- Purpose: a landing foot for a small quadcopter, one under each of its four arms.
- Aircraft weight is up to 1.8 kg, shared by four feet.
- It is stuck to the arm's flat underside. The arm is 13 mm wide there with 0.3 mm chamfers, and straight for about 93 mm.
- Metal heads under the body hang 6 mm below the arm's underside. Leave at least 5 mm between them and the ground.
- Landings are on wet grass, grit and hard floors.
- 4,000 a year. Tooling must be cheap.

Heads 6 mm down plus 5 mm of clearance call for at least 11 mm, so the foot is 12 mm thick. Foam gives at touchdown and weighs almost nothing. It comes in sheet with adhesive already on it, and a steel-rule die cuts the outline in one stroke at little tooling cost.

The arm's flat is 12.4 mm wide inside its chamfers. A 12 mm foot stays fully on it, with 0.2 mm to spare at each side. The length is 28 mm, which gives about 305 mm² of sole. A quarter of 1.8 kg is 4.4 N, so the standing pressure is 14 kPa. How far the foam sinks under that, and how it lasts on grit, is to be tested.

Both ends are full half-rounds, which leaves no corners for grass to catch and peel.

The model, in FreeCAD:

```python
"""Foot pad."""

import FreeCAD as App
import Part
from FreeCAD import Vector

FOOT_T = 12
FOOT_L, FOOT_W = 28, 12

r = FOOT_W / 2
c = FOOT_L / 2 - r  # centre of each rounded end

profile = Part.Wire([
    Part.makeLine(Vector(-c, -r, 0), Vector(c, -r, 0)),
    Part.Arc(Vector(c, -r, 0), Vector(c + r, 0, 0), Vector(c, r, 0)).toShape(),
    Part.makeLine(Vector(c, r, 0), Vector(-c, r, 0)),
    Part.Arc(Vector(-c, r, 0), Vector(-c - r, 0, 0), Vector(-c, -r, 0)).toShape(),
])
foot = Part.Face(profile).extrude(Vector(0, 0, FOOT_T))

result = foot
Part.show(result)
```
